Job: the bottom half of a sliding dust hood. It is the duct's floor, carries the brush skirt and holds the hood on its guide. Datum: spindle axis, x towards the hose, z up from the rim.

- Upper half, cemented on: 2.5 mm walls, 127 wide at z 0, 1° draft; joint level at z 21 to x 64, curving to z 45.5 at x 92, then 24° to the port at x 149 and 18° onward round the port's neck, 51 mm in radius.
- Fixed nose, closing the front ahead of x −26: 0.3 mm clear of this part; the upper half stops against it.
- Fixed cheeks, y ±59: lower edge z 22.3 at x −26, rising 15° to z 31.3, then level to x 52.
- Spring barbs on the cheeks: tip (68, ±52.3), z 31 to 40, 50° holding face, 2.3 mm deep.
- Brush base: 14 high, 3.5 thick, centred at z 9, inside the wall; M5 screws at (74, ±22), (−16, ±63.5), (40, ±63.5).

Each cheek takes 16 N upward at its front; each barb presses sideways with 12 N. Air: 550 m³/h, as little throttled as possible. Yearly need: 20,000.

Hold-down forces, catches and skirt all meet here, so they share one ABS injection moulding that can be solvent cemented to the upper half.

Each open side is stiffened by a ledge reaching 13.5 mm in from the outside behind x 13. Ahead of that the opening round the spindle cuts it back, to 7 mm at its front end, which still carries the rail's full thickness. On it stands a rail 3 mm thick that bears under the cheek only at its first 5 mm and last 12 mm, with 0.3 mm of play. Between them it stays clear, so a tilted hood does not bind. A post up to z 40 meets each barb with a matching 50° face.

The rails and three pairs of tabs, 1.2 mm thick, fit inside the upper walls with 0.15 mm of play. A chamfer on the rails traps spare cement.

The air is tightest above the rear brush. Just behind it a trough, about 80 mm wide there, lowers the floor from z 21 to about 18.

The tool's cavity leaves downward. Three slides form the six flat screw seats, one for each side and one for the rear.

The model, in CadQuery:

```python
"""Lower shell."""

from math import acos, cos, radians, sin, tan
import cadquery as cq

WALL = 2.5
DRAFT, SEAT_DRAFT, BORE_DRAFT = 1, 0.75, 0.5
PLAY, GLUE_GAP = 0.3, 0.15
HALF_W = 63.5
NOSE_X, REAR_X = -60, 74
CORNER_R = 28
ROOF_Z, EDGE_R = 49, 7.5
SPLIT_X, STEP_X, STEP_Y = -26, -22.5, 60.5  # stepped seam between nose and hood
OPENING_R, OPENING_ANGLE = 52, 10
SEAM_Z = 21  # seam between the shells
PAD_X = 50
LEDGE = 13.5  # carries the rails and stiffens the hood's open sides
RISE_X, RISE_R, ROOF_ANGLE = 66, 40, 30
TAPER_ANGLE, TAPER_R = 7.5, 150
THROAT_X, THROAT_Z, THROAT_R = 116, -9, 45  # the arc by which the floor leaves the hood
FLOOR_ANGLE, SEAM_END_ANGLE = 24, 18
FLOOR_EDGE_R = 14
SEAM_R = THROAT_R + FLOOR_EDGE_R + 0.7
BLEND_R, NECK_PROUD = 8, 0.1
TABS = [(88, 108), (128, 148), (184, 194)]  # from x to x, on both sides
TAB_T, TAB_H = 1.2, 3
BELLY_X, BELLY_Z, BELLY_R = 60, 14.6, 130  # lowest point and radius of the trough that deepens the duct
BELLY_W, BELLY_EDGE_R = 104, 22
PORT_X = 149
NECK_R, SHOULDER_Z = 50.5, 111
COLLAR_Z = 69
RAIL_Z, RAIL_TOP_Z, RAIL_T, WEDGE_ANGLE = SEAM_Z + 1, 31, 3, 15
TOE, HEEL = 8, 12  # the rails bear only at their ends, so a cocked hood comes free
CHEEK_X = 52
TIP_T = 1.2
BARB_X, BARB_Y, BARB, BARB_LAND, HOLD_ANGLE = 68, 52.3, 2.3, 0.8, 50
CATCH_X, CATCH_Z = 58, 40
SCREW_Z = 9
SIDE_SCREWS = (-16, 40)
END_SCREWS = (-22, 22)
SCREW_HOLE, SEAT_D, SEAT_RIM_D, SEAT = 5.5, 10, 12, 0.4


def lean(run, angle=DRAFT):
    return run * tan(radians(angle))


def both_sides(points):
    return [*points, *[(x, -y) for x, y in reversed(points)]]


def touches(edge, body):
    """Whether the middle of the edge lies on the body."""
    middle = cq.Vertex.makeVertex(*edge.positionAt(0.5).toTuple())
    return body.val().distance(middle) < 0.01


def slab(x0, x1):
    """All that lies between two values of x."""
    return cq.Workplane().box(x1 - x0, 300, 400, centered=False).translate((x0, -150, -100))


def screw_planes(inset):
    """A plane at each brush screw, facing out of the wall: two at the nose, two at the rear, four at the sides."""
    ends = [cq.Plane((x - way * inset, y, SCREW_Z), (0, 0, 1), (way, 0, 0)) for x, way in ((NOSE_X, -1), (REAR_X, 1)) for y in END_SCREWS]
    sides = [cq.Plane((x, way * (HALF_W - inset), SCREW_Z), (0, 0, 1), (0, way, 0)) for way in (-1, 1) for x in SIDE_SCREWS]
    return ends + sides


def with_screw_seats(piece, planes):
    """The piece with a rimmed flat seat and a clearance hole at each plane."""
    for plane in planes:
        piece = (
            piece.union(cq.Workplane(plane).cylinder(2 * SEAT, SEAT_RIM_D / 2))
            .cut(cq.Workplane(plane).circle(SEAT_D / 2).extrude(WALL))
            .cut(cq.Workplane(plane).cylinder(2 * WALL, SCREW_HOLE / 2))
        )
    return piece


def rim(inset, z=0):
    """The outline of the skirt."""
    outline = (
        cq.Sketch()
        .rect(REAR_X - NOSE_X - 2 * inset, 2 * (HALF_W - inset))
        .vertices()
        .fillet(CORNER_R - inset)
    )
    return cq.Workplane("XY", origin=((NOSE_X + REAR_X) / 2, 0, z)).placeSketch(outline)


def nose_side():
    """All that lies on the nose's side of the stepped seam. The step is the hood's stop."""
    a = radians(OPENING_ANGLE)
    seam = both_sides([(OPENING_R * sin(a), OPENING_R * cos(a)), (STEP_X, (OPENING_R - STEP_X * sin(a)) / cos(a)),
                       (STEP_X, STEP_Y), (SPLIT_X, STEP_Y), (SPLIT_X, 80), (-80, 80)])
    return (
        cq.Workplane()
        .polyline(seam)
        .threePointArc((OPENING_R, 0), seam[0])
        .close()
        .extrude(COLLAR_Z, taper=DRAFT)
    )


def duct_walls(inset):
    """The side walls and the round neck that they run into, as two upright bodies."""
    radius, half, a = NECK_R + lean(SHOULDER_Z) - inset, HALF_W - inset, radians(TAPER_ANGLE)
    end_x, end_y = PORT_X + (radius - NECK_PROUD) * sin(a), (radius - NECK_PROUD) * cos(a)
    height = SHOULDER_Z - inset
    points = both_sides([(end_x, end_y), (end_x - (half - end_y) / tan(a), half), (NOSE_X - inset, half)])
    plan = cq.Sketch().polygon([*points, points[0]]).vertices(">>X[1]").fillet(TAPER_R - inset)
    sides = cq.Workplane().placeSketch(plan).extrude(height, taper=DRAFT)
    neck = cq.Solid.makeCone(radius, radius - lean(height), height, cq.Vector(PORT_X, 0, 0))
    return sides, cq.Workplane(obj=neck)


def under(radius, level, end_angle):
    """All that lies under a line that runs level, climbs round the throat and follows the duct's floor."""

    def on_throat(angle):
        return THROAT_X - radius * sin(angle), THROAT_Z + radius * cos(angle)

    foot_angle, crest_angle = acos((level - THROAT_Z) / radius), radians(FLOOR_ANGLE)
    foot, crest = on_throat(foot_angle), on_throat(crest_angle)
    knee = (PORT_X, crest[1] + lean(PORT_X - crest[0], FLOOR_ANGLE))
    return (
        cq.Workplane("XZ", origin=(0, 120, 0))
        .moveTo(*foot)
        .threePointArc(on_throat((foot_angle + crest_angle) / 2), crest)
        .polyline([knee, (260, knee[1] + lean(260 - PORT_X, end_angle)), (260, -50), (-100, -50), (-100, level)], includeCurrent=True)
        .close()
        .extrude(240)
    )


def under_seam(lift=0):
    """The shells part just above the floor's rounded edge."""
    return under(SEAM_R + lift, SEAM_Z + lift, SEAM_END_ANGLE)


def duct_form(inset):
    """Hood, duct and neck as one solid, inset from the outside."""
    sides, neck = duct_walls(inset)
    rise, roof = RISE_X + lean(inset, ROOF_ANGLE / 2), ROOF_Z - inset
    below = under(THROAT_R + inset, SEAM_Z - WALL + inset, FLOOR_ANGLE)
    above = (
        cq.Workplane("XZ", origin=(0, 100, 0))
        .polyline([(-100, roof), (rise, roof), (200, roof + lean(200 - rise, ROOF_ANGLE)), (-100, 200)])
        .close()
        .extrude(200)
        .edges(cq.selectors.NearestToPointSelector((rise, 0, roof)))
        .fillet(RISE_R + inset)
    )
    hood = (
        sides.cut(above)
        .edges()
        .filter(lambda e: abs(e.Center().y) > 1 and touches(e, above))
        .fillet(EDGE_R - inset)
    )
    return (
        hood.union(neck)
        .edges()
        .filter(lambda e: e.Center().z > 1 and touches(e, hood) and touches(e, neck))
        .fillet(BLEND_R + inset)
        .cut(below)
        .edges()
        .filter(lambda e: e.BoundingBox().zlen > 0.01 and touches(e, below))
        .fillet(FLOOR_EDGE_R - inset)
    )


def belly(inset):
    """A trough under the duct's floor, from the top of the brush to the middle of the port"""
    return (
        cq.Workplane(cq.Plane((BELLY_X, 0, BELLY_Z + BELLY_R), (0, 0, 1), (0, 1, 0)))
        .cylinder(BELLY_W - 2 * inset, BELLY_R - inset)
        .edges("%CIRCLE")
        .fillet(BELLY_EDGE_R - inset)
        .intersect(under(THROAT_R + FLOOR_EDGE_R / 2 + inset, SEAM_Z + inset, FLOOR_ANGLE))
    )


def under_line(*points):
    """All that lies under a line through the points, seen from the side; it runs level beyond its ends."""
    return (
        cq.Workplane("XZ", origin=(0, HALF_W, 0))
        .polyline([(-100, -1), (100, -1), (100, points[-1][1]), *reversed(points), (-100, points[0][1])])
        .close()
        .extrude(2 * HALF_W)
    )


def rails():
    """Two rails run under the cheeks and locate the upper shell's walls"""
    outer_y = HALF_W - lean(SEAM_Z) - WALL - GLUE_GAP
    return (
        cq.Workplane("XY", origin=(0, 0, SEAM_Z))
        .moveTo((NOSE_X + CHEEK_X) / 2, outer_y - RAIL_T / 2)
        .rect(CHEEK_X - NOSE_X, RAIL_T)
        .extrude(RAIL_TOP_Z - SEAM_Z, taper=DRAFT)
        .intersect(under_line((SPLIT_X, RAIL_Z), (SPLIT_X + TOE, RAIL_Z + lean(TOE, WEDGE_ANGLE)), (CHEEK_X - HEEL, RAIL_TOP_Z)))
        .faces(">Y")
        .edges()
        .filter(lambda e: e.BoundingBox().zmin > SEAM_Z + 0.5)
        .chamfer(0.6)  # traps spare cement
        .mirror("XZ", union=True)
    )


def catches():
    """A post on each ledge, ramped like the barb that springs in behind it."""
    back, crest, crest_x = HALF_W - LEDGE + PLAY, BARB_Y + BARB, BARB_X - lean(BARB, 90 - HOLD_ANGLE)
    return (
        cq.Workplane("XY", origin=(0, 0, SEAM_Z))
        .polyline([(CATCH_X, back), (BARB_X, back), (BARB_X, BARB_Y), (crest_x, crest), (crest_x - BARB_LAND, crest), (CATCH_X, back + TIP_T)])
        .close()
        .offset2D(lean(RAIL_TOP_Z - SEAM_Z, BORE_DRAFT), "intersection")
        .extrude(CATCH_Z - SEAM_Z, taper=BORE_DRAFT)
        .mirror("XZ", union=True)
    )


def tab_stock(x0, x1):
    """What is left standing along both walls for a pair of locating tabs."""
    stock = slab(x0, x1)
    height = under_seam(TAB_H).intersect(stock).val().BoundingBox().zmax
    radius = NECK_R + lean(SHOULDER_Z) - (WALL + GLUE_GAP + TAB_T + 2 * lean(height))
    reach, a = radius - NECK_PROUD, radians(TAPER_ANGLE)
    # The tabs' inner faces lean outward, along the straight walls and round the neck
    side = (
        cq.Workplane(cq.Plane((PORT_X, 0, 0), (sin(a), cos(a), 0), (cos(a), -sin(a), 0)))
        .polyline([(-reach / 2, 0), (reach, 0), (reach + lean(SHOULDER_Z), SHOULDER_Z), (-reach / 2, SHOULDER_Z)])
        .close()
        .extrude(-100)
    )
    neck = cq.Solid.makeCone(radius, radius + lean(SHOULDER_Z), SHOULDER_Z, cq.Vector(PORT_X, 0, 0))
    return stock.cut(side).cut(side.mirror("XZ")).cut(cq.Workplane(obj=neck))


def skirt_room():
    """The room inside the brush band, less the two ledges."""
    ledges = (
        cq.Workplane("XY", origin=(0, 0, SEAM_Z))
        .pushPoints([(0, way * HALF_W) for way in (-1, 1)])
        .box(2 * REAR_X, 2 * LEDGE, 2 * WALL)
    )
    return rim(WALL).extrude(SEAM_Z, taper=DRAFT).cut(ledges)


ledge_z = SEAM_Z - WALL
duct_room = duct_form(WALL)

# Duct floor, with tabs that stand up inside the upper shell
sides, neck = duct_walls(WALL + GLUE_GAP)
shell = (
    sides.union(neck)
    .intersect(under_seam(TAB_H).cut(under_seam(-1)))
    .union(duct_form(0).intersect(under_seam()))
)
room_beside_tabs = duct_room
for tab in TABS:
    room_beside_tabs = room_beside_tabs.cut(tab_stock(*tab))
shell = shell.cut(room_beside_tabs)

# Brush band, with a flat pad on each side
band = rim(lean(SEAM_Z), ledge_z).extrude(-ledge_z, taper=SEAT_DRAFT)
pads = (
    cq.Workplane("XY", origin=(0, 0, SEAM_Z))
    .rect(2 * PAD_X, 2 * HALF_W)
    .extrude(-SEAM_Z, taper=SEAT_DRAFT)
)
shell = shell.union(band).union(pads)

# Trough, and the opening to the skirt between a ledge on each side
shell = (
    shell.union(belly(0).cut(duct_room))
    .cut(belly(WALL))
    .cut(skirt_room())
    .union(rails())
    .union(catches())
    .cut(nose_side())
)

result = with_screw_seats(shell, screw_planes(SEAT)[2:])
```
